Each slot of a servo motor's stator needs insulation between copper and steel: 36,000 pieces a year.

Measured from the motor's axis, a slot opens at the 29 mm bore radius with a mouth 4 mm wide. It widens behind the tooth tips at 30.5 mm. Its back is square to each tooth at 43.5 mm, and so reaches 45 mm in the middle. The teeth either side are 8.6 mm wide with parallel flanks, 30° apart, and the slot's corners have 0.8 mm radii, except the two where the mouth widens behind the tooth tips, which have 0.5 mm. The steel stack is 75 mm long, and an end insulator 2.5 mm thick, with a matching opening, lies on each end.

A winding needle 2 mm wide passes through the mouth and needs a 3 mm lane. It lays 0.8 mm wire straight against this piece. The rotor turns just inside the bore, so nothing may project there. The winding runs from a 460 V drive and reaches about 120 °C; it is potted in resin afterwards.

The piece has one section over its whole length, so it is an extruded profile cut off at 80 mm. That carries it through the stack and both end insulators, and leaves no bare steel edge where the wire turns out of the slot.

PPSU stays firm well above 120 °C and is tough enough for wire to be drawn against it.

The wall is 0.5 mm. Two walls in the 4 mm mouth leave exactly the 3 mm lane, and a thicker wall would close it. The section follows the slot all round and is open only at the mouth. There its lips turn down both sides and cover the tooth tips, so that the needle and wire never meet steel. They stop at 29.15 mm radius, 0.15 mm short of the bore, clear of the rotor.

CAD program (build123d, mm):

```python
"""Slot liner."""

import math
from build123d import *

SLOTS, SHEETS, SHEET_T = 12, 150, 0.5
SLOT_PITCH = 360 / SLOTS
STACK_L = SHEETS * SHEET_T
STATOR_BORE = 58
TOOTH_W, SHOE_AT, YOKE_AT, SLOT_R, TIP_R = 8.6, 30.5, 43.5, 0.8, 0.5
LINER_T, LINER_PLAY = 0.5, 0.15
LANE = 3
SLOT_MOUTH = LANE + 2 * LINER_T
INSULATOR_T = 2.5
LINER_L = STACK_L + 2 * INSULATOR_T  # through both insulators


def polar(r, angle):
    return r * math.cos(math.radians(angle)), r * math.sin(math.radians(angle))


def turned(x, y, angle):
    c, s = polar(1, angle)
    return x * c - y * s, x * s + y * c


def slope(length, angle):
    return length * math.tan(math.radians(angle))


def outline(corners, plane=Plane.XY):
    """A polygon through corners (x, y) or (x, y, radius)."""
    points = [c[:2] for c in corners]
    if sum(a[0] * b[1] - a[1] * b[0] for a, b in zip(points, points[1:] + points[:1])) < 0:
        points.reverse()
    with BuildSketch(plane) as sketch:
        Polygon(*points, align=None)
        for r in sorted({c[2] for c in corners if len(c) == 3} - {0}):
            spots = [c[:2] for c in corners if c[2:] == (r,)]
            fillet([v for v in sketch.vertices() if any(math.dist((v.X, v.Y), p) < 1e-4 for p in spots)], r)
    return sketch.sketch


def slot_side(along, across):
    """A point given along and across a tooth, in the frame of the slot beside it, which lies on X."""
    return turned(along, across, -SLOT_PITCH / 2)


def slot_corners(inset=0, start=STATOR_BORE / 2 - 1):
    """One slot, inset from its wall: from start in its mouth round the winding room and back."""
    mouth, flank, back, r = SLOT_MOUTH / 2 - inset, TOOTH_W / 2 + inset, YOKE_AT - inset, SLOT_R - inset
    shoe = slot_side(SHOE_AT + inset, flank)
    neck = shoe[0] + slope(-shoe[1] - mouth, SLOT_PITCH / 2)
    half = [(start, -mouth, TIP_R if start < STATOR_BORE / 2 else 0), (neck, -mouth, TIP_R + inset), (*shoe, r), (*slot_side(back, flank), r)]
    return half + [(back / polar(1, SLOT_PITCH / 2)[0], 0, r)] + [(x, -y, r) for x, y, r in reversed(half)]


def liner_outline():
    """Its lips turn down the mouth and cover the tooth tips to the bore."""
    lip = STATOR_BORE / 2 + LINER_PLAY
    return outline(slot_corners(0, lip) + slot_corners(LINER_T, lip)[::-1])


with BuildPart() as liner:
    extrude(liner_outline(), LINER_L)

result = liner.part
```
